Four small pins stand on a 2 mm stainless blade that carries microplates, and keep each plate in place lengthwise. With 100 machines a year, that makes 400 pins.

Seen from the plate's middle, the pins' axes are 66.3 mm away along its length and 25 mm to either side. The plate is 127.76 mm long, within 0.5 mm. It may arrive more than 1 mm off its place and should then slide home as the blade rises. Each pin sits in a 2.5 mm hole with a 0.3 mm chamfer on top, and nothing may project under the blade. The blade enters a 7 mm gap between stored plates, so blade and pins together must leave 3 mm of it free. If a plate jams, the drive can push with 20 N on two pins.

The pin has to centre, so its head is a cone. At the base the head is 4 mm across. From the axis to the longest plate's end is 66.3 - 64.13 = 2.17 mm, which leaves 0.17 mm; a nominal plate has 0.42 mm at each end.

Above a 0.3 mm rim the head tapers at 45 degrees to 1 mm across, at a height of 1.8 mm. The taper adds 1.5 mm of catch at each end. Blade and head are then 3.8 mm high and leave 3.2 mm of the gap.

The shank is 2.54 mm for a press fit in the 2.5 mm hole, and ends level with the blade's underside. Its tip is tapered to start straight. A jam puts 10 N on a pin, at most 1.8 mm up, which is about 11 MPa in the shank.

Stainless 303 turns cleanly. The shank is turned first, and the parting tool cuts the cone as it takes the pin off the wire.

The model, in OpenSCAD:

```openscad
// Blade pin.

$fn = 96;

BLADE_T = 2;
PIN_D = 2.5;
PIN_HEAD = [4, 1.8];

PIN_PROFILE = [
    [0, -BLADE_T],
    [PIN_D / 2 - 0.18, -BLADE_T],
    [PIN_D / 2 + 0.02, 0.2 - BLADE_T],
    [PIN_D / 2 + 0.02, 0],
    [PIN_HEAD[0] / 2, 0],
    [PIN_HEAD[0] / 2, 0.3],
    [0.5, PIN_HEAD[1]],
    [0, PIN_HEAD[1]]
];

// A round body from its half section, (radius, z).
module turned(profile) {
    rotate_extrude()
        polygon(profile);
}

turned(PIN_PROFILE);
```
